- The inboard half of a drone's left aileron. It takes the servo's push and drives the outboard half.
- Datum: the wing's edge at the inboard end, x 0, along the hinge axis, in mm.
- Hinge: a 3 mm carbon rod. Travel ±20°.
- Wing section to continue: at x 1, 7.9 from axis to skin and 55 from axis to trailing edge; at x 326, 7.2 and 51. The trailing edge lies 3 to 4 below the axis.
- A web stands 10.5 ahead of the axis.
- Horn: a plate 2 thick at x 51.5, glued in from below, 9 to 20 behind the axis.
- Hinge lug on the wing: 4 wide, centred on x 323.
- The outboard half butts on at x 326 and is glued.
- Load: 0.28 N m in flight for both halves, 1 N m from a stalled servo.
- From 20 to 60 °C the wing hardly grows.
- 40 a year.

A control surface must be light and stiff in twist, so this one is a closed hollow wedge with a round nose. Sintered PA12 allows a 0.8 mm skin with ribs inside.

The rib at the horn is 7 mm thick. The horn's 2.2 mm slot leaves 2.4 mm on each side, so the servo's push enters solid material. A 3 mm rib closes the inboard end, a 2 mm rib supports the long skin, and a solid end at the joint gives a broad glue face. That end is 9 mm deep because the notch round the lug takes 6 mm of it, which leaves 3 mm to close the cell. A 6 mm dowel, printed on, stands out 9 mm and lines up the outboard half.

Nylon grows about 1.4 mm from the lug to this end by 60 °C. The notch round the lug allows 1 mm of shift, so I leave 2.5 mm free at the wing's edge.

The hinge bore is 3.3 mm. A second bore, 4.1 mm, runs through the ribs and lets the powder out of every cell.

CAD program (build123d, mm):

```python
"""Left inner aileron. x runs outboard along the hinge axis, and the brief's x 0 is x 829 here; y runs aft and z up from the axis."""

import math
from build123d import *

BOND = 0.1  # glue line, of a toughened methacrylate that stays elastic
LEFT = 1
WING = [(0, 0, 268, 36, 8), (1500, 0, 184, 25, 5.5)]
SKIN_END = 1480
HINGE_SHARE = 0.75
AILERON_X = (830, SKIN_END)
AILERON_JOINT = 1155
AILERON_HORN_X = 885
AILERON_ROD_D = 3
AILERON_END_GAP = 2.5  # at each end: nylon grows in the sun, the carbon-sparred wing hardly does
HORN_T = 2
HORN_X = -4.5
HORN_TAB = (9, 20, 1)  # from, to, top
CUT = Mode.SUBTRACT


def rod(a, b, d):
    a, b = Vector(a), Vector(b)
    return Solid.make_cylinder(d / 2, (b - a).length, Plane(a, z_dir=b - a))


def block(x0, x1, y0, y1, z0, z1):
    return Solid.make_box(x1 - x0, y1 - y0, z1 - z0, Plane((x0, y0, z0)))


def seek(value, target, a, b):
    """Where a rising function reaches the target, between a and b."""
    for _ in range(24):
        a, b = ((a + b) / 2, b) if value((a + b) / 2) < target else (a, (a + b) / 2)
    return (a + b) / 2


def station(rows, x):
    """Leading edge, chord, thickness and camber of a straight-tapered panel at x."""
    a, b = rows
    return [u + (v - u) * (x - a[0]) / (b[0] - a[0]) for u, v in zip(a[1:], b[1:])]


def foil_point(row, turn, inset=0):
    """A point of a NACA four-digit section; turn runs from -1 at the lower trailing edge round the nose to 1."""
    lead, chord, thick, camber = row

    def at(t):
        u = 1 - math.cos(t * math.pi / 2)
        half = 5 * thick * (0.2969 * math.sqrt(u) - 0.126 * u - 0.3516 * u ** 2 + 0.2843 * u ** 3 - 0.1015 * u ** 4)
        return Vector(0, lead + chord * u, 5.35 * camber * u * (1 - u) * (1 - 0.55 * u) + math.copysign(half, t))

    way = (at(turn + 0.001) - at(turn - 0.001)).normalized()
    return at(turn) + Vector(0, way.Z, -way.Y) * inset


def foil_turn(row, y, side, inset=0):
    return side * seek(lambda t: foil_point(row, side * t, inset).Y, y, 0, 1)


def foil_height(row, y, side, inset=0):
    return foil_point(row, foil_turn(row, y, side, inset), inset).Z


def wedge(x, r, chord, drop):
    """A control surface's section: a round nose about the hinge, and two flats to the trailing edge."""
    lean, spread = math.atan2(drop, chord), math.acos((r - 0.4) / math.hypot(chord, drop))
    upper, lower = (Vector(x, r * math.cos(lean + s * spread), r * math.sin(lean + s * spread)) for s in (1, -1))
    tail = [lower, Vector(x, chord, drop - 0.4), Vector(x, chord, drop + 0.4), upper]
    return Wire([Edge.make_three_point_arc(upper, (x, -r, 0), lower), *(Edge.make_line(a, b) for a, b in zip(tail, tail[1:]))])


def flap(ends, x0, x1, inset=0):
    """Part of a control surface whose two ends are (x, nose radius, chord, drop of the trailing edge)."""
    sections = []
    for x in (x0, x1):
        r, chord, drop = station(ends, x)
        share = 1 - inset / (r - 0.4)
        sections.append(wedge(x, r - inset, chord * share, drop * share))
    return Solid.make_loft(sections, True)


def handed(part, side):
    """The piece as built for the left side, or its mirror image."""
    with BuildPart() as piece:
        add(part if side == LEFT else part.mirror(Plane.YZ), clean=False)
    return piece.part


def hinge_point(x):
    row = station(WING, x)
    y = HINGE_SHARE * row[1]
    return Vector(x, y, (foil_height(row, y, 1) + foil_height(row, y, -1)) / 2)


AILERON_SERVO = Pos(AILERON_HORN_X, 0, 0) * Rot(3.4, 0, 0)  # the horn's slot is tilted with the servo, which lies along the wing's skin


def control_surface(ends, x0, x1, ribs, rod_d, servo=None):
    """A hollow surface about its hinge, x, with ribs (from, to) and a slot for the horn."""
    with BuildPart() as surface:
        add(flap(ends, x0, x1))
        add([flap(ends, a[1], b[0], 0.8) for a, b in zip(ribs, ribs[1:])], mode=CUT)
        add(rod((x0 - 1, 0, 0), (x1 + 1, 0, 0), rod_d + 0.3), mode=CUT)
        add(rod((x0 - 1, rod_d + 3.3, 0), (ribs[-2][1] + 1, rod_d + 3.3, 0), 4.1), mode=CUT)  # lets the powder out
        if servo:
            add(servo * block(HORN_X - HORN_T / 2 - BOND, HORN_X + HORN_T / 2 + BOND, HORN_TAB[0] - BOND, HORN_TAB[1] + BOND, -20, HORN_TAB[2] + BOND), mode=CUT)
    return surface.part


def horn_rib(x):
    return (x + HORN_X - 3.5, x + HORN_X + 3.5)


AILERON_ENDS = [(x, foil_height(station(WING, x), hinge_point(x).Y, 1) - hinge_point(x).Z - 0.1, station(WING, x)[1] - hinge_point(x).Y, -hinge_point(x).Z) for x in AILERON_X]
AILERON_DOWEL = ((AILERON_JOINT - 2, 15, -1), (AILERON_JOINT + 9, 15, -1))
side = LEFT

x0 = AILERON_X[0] - 1 + AILERON_END_GAP
ribs = [(x0, x0 + 3), horn_rib(AILERON_HORN_X), (1020, 1022), (AILERON_JOINT - 9, AILERON_JOINT)]
with BuildPart() as aileron:
    add(control_surface(AILERON_ENDS, x0, AILERON_JOINT, ribs, AILERON_ROD_D, AILERON_SERVO))
    add(block(AILERON_JOINT - 6, AILERON_JOINT + 1, -15, 5, -15, 15), mode=CUT)  # round the middle lug
    add(rod(*AILERON_DOWEL, 6))

result = handed(aileron.part, side)
```
